The weapon of a small combat robot is driven at up to 14,800 rpm and 0.29 N m by an HTD 3M belt, 9 mm wide with 84 teeth, from a motor 72 mm away at the same speed. This pulley sits on the weapon's end, between its shoulder (taken as zero) and a spacer ring at 16.5 mm, 30.2 mm inside and 33 mm outside, which clamps it. Through it runs a flat steel tang, 12 × 9.5 mm, with a 2 mm fillet at the shoulder on its two narrow sides. The shoulder is as thick as the tang, 9.5 mm, and reaches 19.5 mm from the axis on one narrow side and 24 mm on the other. The belt runs from 4.4 to 13.4 mm and must not wander off on either side. Floor and lid lie 25 mm from the axis. Needed: two a year.

Equal speeds, 84 belt teeth and 72 mm centres leave one answer: (84 − 36) × 3 / 2 = 72, so 36 teeth. The belt then pulls 0.29 / 0.0172 = 17 N, little enough for printed PA12. It is built with its axis upright, so the teeth come out true.

A slot through the middle fits the tang with 0.08 mm of grip, so the tang itself is the key. The slot flares at the shoulder to clear the fillet. The track is 10.5 mm wide between two flanges of 38.8 mm, which stand 1.3 mm above the belt's back and hold it on both sides.

Mass here does little, so the body is hollow from the spacer's side down to a 1.6 mm floor. What remains is a toothed rim, a 2.4 mm wall round the tang and four spokes. The rim is left solid where the spacer presses, and so carries the clamping force to the shoulder, which it meets in two places, each 9.5 mm wide.

CAD program (CadQuery, mm):

```python
"""Beater pulley; the beater is the weapon. z = 0 lies on its shoulder. The pulley is pressed on the tang, which keys it, and the spacer ring clamps it."""

import math
import cadquery as cq

LEAD_IN = 0.5
WALL = 2.4
RIB = 1.6
UP_Y = 83.5
UP_T = 6.35
UP_OUT_Y = UP_Y + UP_T
BEATER_T = 9.5
BEATER_L = 145.2
BEARING_W = 7
SPACER_T = 2
BEARING_Y = UP_OUT_Y - BEARING_W
SPACER_Y = BEARING_Y - SPACER_T
BEATER_Y = BEATER_L / 2 - SPACER_Y  # left of centre, to make room for the belt
TANG_W = 12
TANG_ROOT_R = 2
BELT_PITCH = 3
PULLEY_TEETH = 36
GROOVE_R = 0.9
TOOTH_SINK = 0.35
PULLEY_R = PULLEY_TEETH * BELT_PITCH / (2 * math.pi) - 0.381  # HTD 3M: under the pitch circle
FLANGE_D = 38.8
TRACK_Y = 68
TRACK_W = 10.5
PULLEY_Y = BEATER_Y + BEATER_L / 2
PULLEY_GRIP = 0.08


def pulley_teeth(z):
    """HTD 3M; each groove is one arc with straight flanks"""
    return (
        cq.Workplane("XY", origin=(0, 0, z))
        .polarArray(PULLEY_R, 0, 360, PULLEY_TEETH)
        .slot2D(2 * TOOTH_SINK + 2 * GROOVE_R, 2 * GROOVE_R)
        .extrude(TRACK_W)
    )


track, length, r = TRACK_Y - PULLEY_Y, SPACER_Y - PULLEY_Y, FLANGE_D / 2
pulley = (
    cq.Workplane("XZ")
    .polyline([
        (0, 0),
        (r, 0),
        (r, track - LEAD_IN),
        (PULLEY_R, track),
        (PULLEY_R, track + TRACK_W),
        (r, track + TRACK_W + LEAD_IN),
        (r, length),
        (0, length),
    ])
    .close()
    .revolve(360, (0, 0, 0), (0, 1, 0))
    .cut(pulley_teeth(track))
)

# slot, flared over the tang's root
end = (TANG_W - PULLEY_GRIP) / 2
slot = (
    cq.Workplane("XZ")
    .polyline([
        (end + TANG_ROOT_R, 0),
        (end, TANG_ROOT_R),
        (end, length),
        (-end, length),
        (-end, TANG_ROOT_R),
        (-end - TANG_ROOT_R, 0),
    ])
    .close()
    .extrude((BEATER_T - PULLEY_GRIP) / 2, both=True)
)

# hollows round the tang, between four spokes
section = (
    cq.Sketch()
    .circle(PULLEY_R - 3)
    .rect(TANG_W + 2 * WALL, BEATER_T + 2 * WALL, mode="s")
    .rect(FLANGE_D, WALL, angle=45, mode="s")
    .rect(FLANGE_D, WALL, angle=135, mode="s")
)
hollows = cq.Workplane("XY", origin=(0, 0, length)).placeSketch(section).extrude(RIB - length)

result = pulley.cut(slot).cut(hollows)
```
